This part joins a front leg of a spraying drone's landing gear to the underside of the frame. The tank hangs from the legs, so the joint is pulled in flight and pushed on landing.

Datum: the point where the leg's axis meets the underside of the frame, which is the plane of four bosses' faces.
- The leg is a round tube of 35 mm with a 1.5 mm wall. It leans 18° from square to the underside, and its end stops 20 mm from the datum along its axis.
- The frame has four bosses with M5 threads, 14 mm either way along the direction of lean and 27.5 mm either way across it. They are 8.5 mm wide and stand 4 mm proud, with an open gap between them. Screws are put in from below.
- In flight the leg pulls with 0.5 kN. A landing at 2 g on two legs pushes with 0.7 kN.
- The leg must come off for repair.
- Fertiliser mist and hosing. 40,000 a year, the same part left and right.

The 18° lean decides how this is made. Cut from solid, the part needs two set-ups at an angle. Die-cast in A380 with the die opening along the leg, the socket's core draws straight out and the flange simply lies skew in the die.

The socket is bored to 35.2 mm, so a painted tube slides in, and holds 58 mm of it, over one and a half diameters. Its wall is about 3 mm at the mouth and thickens toward the flange with the draft. Behind the tube's end the casting is hollow, to keep the walls even. This hollow is a cup that faces up: fertiliser and wash water run in between the frame's bosses, and without a drain about 15 ml stays there to eat the casting. So a 5 mm drain is drilled into the hollow's lowest corner, parallel to the cross screw from the side that holds its thread, 15 mm down the leg. It cuts 0.5 mm into the hollow's 3 mm floor, so that no puddle stays, and leaves 2.5 mm of metal over the tube's end.

The flange is 6.5 mm thick, with four 5.5 mm holes on the frame's pattern. The part is symmetrical about the plane of the lean, so it serves both sides.

One M5 screw crosses socket and tube 58 mm down the leg. It runs through a web about 9 mm wide, which gives its thread about 8 mm of metal on the far side. For repair the flange is unscrewed from the frame, and taking this screw out then frees the leg from its socket.

The part in build123d (millimetres):

```python
"""Front leg socket."""

import math
from collections import namedtuple
from build123d import *

CORE_DRAFT = 1.5
STOCK = 0.4  # left on cast faces that are machined
BOND = 0.2  # play of a bonded or bolted tube in its socket
LEAD_IN = 0.5
SEAM = 127  # where a round face closes, clear of the partings
PITCH = {3: 0.5, 4: 0.7, 5: 0.8, 6: 1.0, 8: 1.25, 10: 1.5, 12: 1.75}  # ISO 261 coarse
CLEAR = {3: 3.4, 4: 4.5, 5: 5.5, 6: 6.6, 8: 9.0}  # ISO 273 medium
ARM_PLANE_Z, NOSE_DIP = 703, 2.3
SKID_D = 35
SKID_X = 365
SKID_LEAN = 14
LEG_FOOT_Y, LEG_RAKE = {"Front": -340, "Rear": 532}, {"Front": 9, "Rear": -35}
LEG_SEAT = 43.5
LEG_SOCKET_L = 78
LEG_SOCKET_FLOOR = 20
LEG_FLANGE_T = 6.5
LEG_BOLT_Z = 58
LEG_SCREWS = [(x, y) for x in (-14, 14) for y in (-27.5, 27.5)]
CUT = Mode.SUBTRACT
PLUS_X = (1, 0, 0)
Drilling = namedtuple("Drilling", "at along d depth thread ream fine", defaults=(0, False, 0))  # with a thread depth, d is the thread's size; fine: its pitch, if not coarse


def sin(a):
    return math.sin(math.radians(a))


def cos(a):
    return math.cos(math.radians(a))


def tan(a):
    return math.tan(math.radians(a))


def rect(x0, x1, y0, y1):
    return [(x0, y0), (x1, y0), (x1, y1), (x0, y1)]


def outline(points, r=0):
    """A sketch through points, its corners rounded by r."""
    area = sum(a[0] * b[1] - a[1] * b[0] for a, b in zip(points, [*points[1:], points[0]]))
    with BuildSketch() as sketch:
        Polygon(*(points if area > 0 else points[::-1]), align=None)
        if r:
            fillet(sketch.vertices(), r)
    return sketch.face()


def pad(points, z0, z1, draft=0.0, r=0, at=Plane.XY):
    """The outline extruded from z0 to z1, narrowing by the draft."""
    face = outline([(x, y if z1 > z0 else -y) for x, y in points], r)
    solid = extrude(face, abs(z1 - z0), taper=draft, mode=Mode.PRIVATE).solid()
    return solid.moved(at.location * Pos(0, 0, z0) * Rot(0 if z1 > z0 else 180, 0, 0))


def turned(profile, at=Plane.XY):
    """The (radius, height) profile revolved."""
    return revolve(Plane.XZ * outline(profile), Axis.Z, mode=Mode.PRIVATE).solid().moved(at.location * Rot(0, 0, SEAM))


def peg(d, z0, z1, draft=0.0, on=(0, 0), at=Plane.XY):
    """A round of d at z0 that narrows toward z1."""
    return turned([(0, z0), (d / 2, z0), (d / 2 - abs(z1 - z0) * tan(draft), z1), (0, z1)]).moved(at.location * Pos(*on))


def seat(d, floor, mouth, at=Plane.XY):
    """A bore with a lead-in at its mouth."""
    return turned([(0, floor), (d / 2, floor), (d / 2, mouth - math.copysign(LEAD_IN, mouth - floor)), (d / 2 + LEAD_IN, mouth), (0, mouth)], at)


def cored(d, floor, mouth, at=Plane.XY):
    """The same bore as it is cast, with draft and stock."""
    return peg(d - 2 * STOCK, mouth, floor, CORE_DRAFT, at=at)


def cross_bolt(centre, out, near, far, d):
    """A clearance hole into the wall that looks along out, and a thread in the wall opposite."""
    c, o = Vector(centre), Vector(out)
    return [Drilling(tuple(c + o * near), tuple(-o), CLEAR[d], 0.6 * near), Drilling(tuple(c - o * far), tuple(o), d, 0.6 * far + 4, 0.55 * far)]


def drill(holes):
    """Drills, reams and taps the piece in hand."""
    cuts = []
    for h in holes:
        r = (h.d - (h.fine or PITCH[h.d])) / 2 if h.thread else h.d / 2
        top = [(r, h.thread), (h.d / 2, h.thread), (h.d / 2, -1)] if h.thread else [(r, -1)]
        cuts.append(turned([(0, -1), (0, h.depth), (r, h.depth - 0.6 * r), *top], Plane(h.at, z_dir=h.along)))
    add(cuts, mode=CUT)


FRAME = Pos(0, 0, ARM_PLANE_Z) * Rot(NOSE_DIP, 0, 0)


def hoop_point(y, rise, side=1):
    return Vector(side * (SKID_X - rise * sin(SKID_LEAN)), y, SKID_D / 2 + rise * cos(SKID_LEAN))


def leg_axis(end, side=1):
    foot = hoop_point(LEG_FOOT_Y[end], 0, side)
    return foot, (hoop_point(LEG_FOOT_Y[end] + tan(LEG_RAKE[end]), 1, side) - foot).normalized()


def leg_planes(end, side=1):
    """Where a leg meets the underside of its corner: the socket's axes (z down the leg), and its flange's."""
    foot, way = leg_axis(end, side)
    under = Plane(FRAME).offset(-LEG_SEAT)
    top = foot + way * ((under.origin - foot).dot(under.z_dir) / way.dot(under.z_dir))
    across = under.z_dir.cross(way).normalized()
    return Plane(top, way.cross(across), -way), Plane(top, under.z_dir.cross(across), -under.z_dir)


def leg_flange(end):
    socket, flange = leg_planes(end)
    return Plane(socket.location.inverse() * flange.location)


def leg_socket_holes(end):
    at = leg_flange(end)
    return [*(Drilling(tuple(at.from_local_coords(p)), tuple(at.z_dir), CLEAR[5], 10) for p in LEG_SCREWS), *cross_bolt((0, 0, LEG_BOLT_Z), PLUS_X, 22.5, 26, 5),
            Drilling((-27, 0, LEG_SOCKET_FLOOR - 5), PLUS_X, 5, 13)]  # the drain cuts 0.5 into the hollow's floor, at its lowest corner


def leg_socket_hollow():
    return peg(SKID_D + 1, -18, LEG_SOCKET_FLOOR - 3, 2)


end = "Front"
as_cast = False

at = leg_flange(end)
reach, rise = 24.5 / at.z_dir.Z + 3, LEG_FLANGE_T / at.z_dir.Z
with BuildPart() as part:
    add([peg(SKID_D + 9, -25, LEG_SOCKET_L, 0.8), pad(rect(-26.9, 23.3, -5.2, 5.2), -25, LEG_SOCKET_L, 0.6, 2)])
    split(bisect_by=at)
    loft([at * outline(rect(-reach - 2, reach, -35, 35), 12), Pos(0, 0, rise) * (at * outline(rect(-reach - 1.7, reach - 0.3, -34.88, 34.88), 11.9))])
    add([leg_socket_hollow(), cored(SKID_D + BOND, LEG_SOCKET_FLOOR + STOCK, LEG_SOCKET_L)], mode=CUT)
    if not as_cast:
        add(seat(SKID_D + BOND, LEG_SOCKET_FLOOR, LEG_SOCKET_L), mode=CUT)
        drill(leg_socket_holes(end))

result = part.part
```
